- Needed: 1,200 a year, to close the rear of a gripper's air cylinder and stop its piston. Stations in mm from the housing's rear face.
- Housing: 65 bore, with a shoulder at 10.7.
- Retaining ring: DIN 472 65 x 2.5, its inner face at 5; its lugs reach in to 26.4 from the axis.
- Robot adapter: a 65 spigot fills the mouth to station 2.
- Piston: lands at 10.5 on a face 34 across; a hub 23 across stands 3.2 further back.
- Seal: O-ring 61 x 2 against the 65 bore.
- Load: air at 0.6 MPa, 2.0 kN in all; or, with the gripper closed, the piston's push of 1.75 kN.
- A fitter must be able to draw it out for a seal change, with the housing's rear face free.

With 2.0 kN on a 65 mm disc, aluminium is ample, so the cap is turned from 6061-T6 and anodised.

It is 5.5 mm thick between ring and shoulder, with 0.2 mm of float so that the ring always seats. A groove 61.8 across squeezes the O-ring from 2 to 1.6 mm, which is 20%.

The piston's hub needs a relief, 25 across and 3.8 deep. That alone would leave 1.7 mm, so a hub 42 across and 2.2 high stands on the outside and brings the centre to 3.9 mm. As a simply supported plate it sees 1.24 × 0.6 × 32.5² / 3.9² = 52 MPa from the air. The piston's push bears at a radius of about 15 and bends it more: 1750 / (4π) × (1.3 × ln(32.5 / 15) + 0.35 × (1 − 15² / 32.5²)) = 178 N mm per mm, so 6 × 178 / 3.9² = 70 MPa. 6061-T6 yields at about 240 MPa. The outer hub passes inside the ring's lugs, stays 0.8 mm off the spigot, and gives the chuck something to grip.

Two M3 threads in the hub take screws to pull the cap by. They are blind, since a through hole would leak.

The part in FreeCAD (millimetres):

```python
"""Rear cap. z = 0 is its face against the retaining ring, at station 5; z points toward the piston."""

import math
import FreeCAD as App
import Part
from FreeCAD import Vector

BREAK = 0.3  # broken edges
DEBURR = 0.2  # mouths of the threads
MOUTH_D = 65  # H9, locates the gripper on its adapter
CAP_T = 5.5
CAP_PLAY = 0.1  # on its diameter
CAP_HUB_D = 42  # to grip it by
CAP_HUB_H = 2.2  # stays clear of the adapter's spigot
CAP_RELIEF_D = 25
CAP_RELIEF_DEPTH = 3.8
PULLER_THREAD = 3  # two blind M3 holes, to draw the cap out for service
PULLER_PCD = 33
PULLER_ANGLES = (0, 180)
PULLER_CORE = 2.5
PULLER_THREAD_L = 4.5
PULLER_DRILL_L = 5.5
CAP_GROOVE_D = 61.8
CAP_GROOVE_W = 2.65


def around(radius, angles, z=0):
    """Places on a circle, each with its x pointing outward."""
    return [App.Placement(Vector(0, 0, 0), App.Rotation(Vector(0, 0, 1), angle))
            * App.Placement(Vector(radius, 0, z), App.Rotation()) for angle in angles]


def revolved(points):
    """A solid turned about z from its (radius, z) profile."""
    wire = Part.makePolygon([Vector(x, 0, z) for x, z in points + points[:1]])
    return Part.Face(wire).revolve(Vector(0, 0, 0), Vector(0, 0, 1), 360)


def blind_hole(d, length, core, drill_l, point):
    """A drilled hole from z = 0 downward, tapped or reamed to d over length."""
    tip = core / 2 / math.tan(math.radians(point / 2))
    return revolved([(0, 0), (0, -drill_l - tip), (core / 2, -drill_l), (core / 2, -length), (d / 2, -length), (d / 2, 0)])


# Closes the bore; a hub with two puller threads outside, a relief for the piston's hub inside
r, hub, relief, floor = (MOUTH_D - CAP_PLAY) / 2, CAP_HUB_D / 2, CAP_RELIEF_D / 2, CAP_T - CAP_RELIEF_DEPTH
groove_r, groove_low, groove_high = CAP_GROOVE_D / 2, (CAP_T - CAP_GROOVE_W) / 2, (CAP_T + CAP_GROOVE_W) / 2
puller_hole = blind_hole(PULLER_THREAD, PULLER_THREAD_L, PULLER_CORE, PULLER_DRILL_L, point=118)
puller_hole = puller_hole.rotated(Vector(0, 0, 0), Vector(1, 0, 0), 180)
puller_mouth = Part.makeCone(PULLER_THREAD / 2 + DEBURR, PULLER_THREAD / 2, DEBURR)

cap = revolved([
    (0, -CAP_HUB_H), (hub - BREAK, -CAP_HUB_H), (hub, BREAK - CAP_HUB_H), (hub, 0), (r - BREAK, 0), (r, BREAK),  # outer face
    (r, groove_low), (groove_r, groove_low), (groove_r, groove_high), (r, groove_high),  # groove
    (r, CAP_T - BREAK), (r - BREAK, CAP_T), (relief + BREAK, CAP_T), (relief, CAP_T - BREAK), (relief, floor), (0, floor)])
for place in around(PULLER_PCD / 2, PULLER_ANGLES, -CAP_HUB_H):
    cap = cap.cut(puller_hole.transformed(place.toMatrix()))
    cap = cap.cut(puller_mouth.transformed(place.toMatrix()))

result = cap
Part.show(result)
```
